To change a crusher's hammers, the user frees a 24 mm rod and draws it out of the rotor's rear ring; this part stops the rod from sliding or turning the rest of the time. The rod lies 215 mm from the rotor's axis and stands 14 mm out of the ring's rear face, where it has a flat-bottomed notch 5.4 mm wide and 5 mm deep on the side toward the rotor's centre, and the ring has two M8 threads 17.5 mm from the rod's axis toward that centre and 18 mm to either side. The ring takes the hammers' pull, so only knocks along the rod and the part's own pull at 1,941 rpm act here; a fixed wall passes 24 mm behind the ring, wood dust gets everywhere, and 1,200 are needed a year.

With so little load, a plain strip of 60 x 20 x 5 mm is enough, in the pattern of a DIN 15058 axle holder. It is cut by laser from S235, tumbled and blackened.

Its 5 mm thickness enters the 5.4 mm notch with 0.4 mm of play. With the holes on its middle line, the long edge stands 7.5 mm from the rod's axis, 4.5 mm deep in the notch. There it stops the rod from sliding out, and the straight edge against the notch's flat stops it from turning.

The holes are 9 mm for M8 screws, so the strip can shift by 0.5 mm at most. Inward, that still leaves 4 mm in the notch; outward, it meets the notch's floor. Its own pull is small: 0.042 kg x 0.1975 m x (203 rad/s)² = 0.34 kN.

The 36 mm between the holes leaves more than 5 mm between the screws' heads and the projecting rod. To free the rod from its keeper, the user undoes two screws.

The part in OpenSCAD (millimetres):

```openscad
// Rod keeper. DIN 15058 axle holder; it lies on the side of the rod that carries no load.

$fn = 96;

SIDES = [-1, 1];
KEEPER_W = 20;
KEEPER_L = 60;
KEEPER_T = 5;
KEEPER_PITCH = 36;
d = 9;  // ISO 273 hole for an M8 screw
eps = 0.01;

difference() {
    translate([-KEEPER_W / 2, -KEEPER_L / 2, 0])
        cube([KEEPER_W, KEEPER_L, KEEPER_T]);
    for (side = SIDES)
        translate([0, side * KEEPER_PITCH / 2, -eps])
            cylinder(d = d, h = KEEPER_T + 2 * eps);
}
```
